The vertical axis of a small stage hangs from a carriage that moves sideways. I need the piece between them, 300 a year.

Centre everything on four M4 threads, 7.5 deep on a 25 mm square, in the carriage's upright face, which is 40 high and 58 wide. They sit midway up it and, seen from the front, 2 mm left of its middle. Its upper and lower sides are machined and may be used to locate on. The vertical beam is 40 wide, with a flat back. It has two slots at ±10 with 4.5 mm mouths milled true, and M4 threads behind them at 30 above and 30 below centre. Screws may reach 5.5 mm past the beam's back.

The beam must come out square to the carriage's travel without measuring, and must come off again with a hexagon key. It hangs about 4 kg, with a forward moment near 2 N m. Keep the beam's back within 12 mm of the carriage. Indoors.

Both joints locate themselves. On the back, a groove 2 mm deep and 40.06 wide fits over the carriage and rests on its upper side. On the front, two tenons 4.44 wide and 1.5 high, 44 mm apart, enter one slot of the beam; pushing one lip against both squares it.

Between groove and beam the plate is 8 mm thick, 10 at its ends. The carriage's screws go in from the front, their heads sunk 4.4 mm so the beam lies flat. The beam's screws come from behind, and at ±30 their counterbores clear the 40 mm carriage by 6 mm. That makes the plate 80 long, and 40 wide like the beam.

It is milled from 6061 flat bar. The sides are cut with the groove and then line up the tenons in the second set-up. There are no threads or press fits, so it is black anodised without masking.

CAD program (OpenSCAD, mm):

```openscad
// Adapter plate. Here +Y is up and +Z is forward, from the middle of the carriage's four threads.
// The carriage lies on z = 0, in the groove across the back; the vertical beam lies on z = PLATE_T, over the two tenons.

$fn = 96;
eps = 0.01;

CLEAR = 4.5;  // M4
CBORE = 8;
CBORE_DEPTH = 4.4;
SLOT_SCREW_SINK = 5.2;
EDGE = 0.3;  // broken edges and lead-ins
WIDTH = 40;
PLATE_T = 8;
SLOT_X = 10;
SLOT_OPEN = 4.5;
TOOL_SQUARE = 25;
TOOL_SHIFT = -2;
TOOL_HOLES = [for (i = [-1, 1], j = [-1, 1]) [i * TOOL_SQUARE / 2, TOOL_SHIFT + j * TOOL_SQUARE / 2]];
ADAPTER_L = 80;
ADAPTER_SPAN = 60;
ADAPTER_STEP = 2;
ADAPTER_GROOVE_W = WIDTH + 0.06;  // over the carriage; it is tightened with its upper flank resting on it
// one lip of a back slot is pushed against them, which squares the beam to the carriage's travel
TENON_W = SLOT_OPEN - 0.06;
TENON_L = 8;
TENON_H = 1.5;
TENONS = [for (s = [-1, 1]) [SLOT_X, s * 22]];
ADAPTER_BEAM_HOLES = [for (i = [-1, 1], j = [-1, 1]) [i * SLOT_X, j * ADAPTER_SPAN / 2]];
ADAPTER_CARRIAGE_HOLES = [for (p = TOOL_HOLES) [p[1] - TOOL_SHIFT, p[0]]];

// Block with its top and bottom edges chamfered
module block() {
    h = PLATE_T + ADAPTER_STEP;
    translate([0, 0, PLATE_T - h / 2])
        hull() {
            cube([WIDTH, ADAPTER_L, h - 2 * EDGE], center = true);
            cube([WIDTH - 2 * EDGE, ADAPTER_L - 2 * EDGE, h], center = true);
        }
}

// Groove across the back, with a chamfered mouth
module groove() {
    w = ADAPTER_GROOVE_W / 2;
    rotate([90, 0, 90])
        linear_extrude(height = WIDTH + 2 * eps, center = true)
            polygon([
                [-w, 0],
                [-w, -ADAPTER_STEP + EDGE],
                [-w - EDGE - eps, -ADAPTER_STEP - eps],
                [w + EDGE + eps, -ADAPTER_STEP - eps],
                [w, -ADAPTER_STEP + EDGE],
                [w, 0]
            ]);
}

// Screw hole down from z = 0, through the whole plate
module counterbore_hole(depth) {
    h = PLATE_T + ADAPTER_STEP;
    translate([0, 0, -h - eps])
        cylinder(d = CLEAR, h = h + 2 * eps);
    translate([0, 0, -depth])
        cylinder(d = CBORE, h = depth + eps);
}

module tenon() {
    hull()
        for (s = [-1, 1])
            translate([0, s * (TENON_L - TENON_W) / 2, -eps]) {
                cylinder(d = TENON_W, h = TENON_H - EDGE + eps);
                cylinder(d = TENON_W - 2 * EDGE, h = TENON_H + eps);
            }
}

module plate() {
    difference() {
        block();
        groove();
        for (p = ADAPTER_CARRIAGE_HOLES)
            translate([p[0], p[1], PLATE_T])
                counterbore_hole(CBORE_DEPTH);
        for (p = ADAPTER_BEAM_HOLES)
            translate([p[0], p[1], -ADAPTER_STEP])
                rotate([180, 0, 0])
                    counterbore_hole(SLOT_SCREW_SINK);
    }
    for (p = TENONS)
        translate([p[0], p[1], PLATE_T])
            tenon();
}

plate();
```
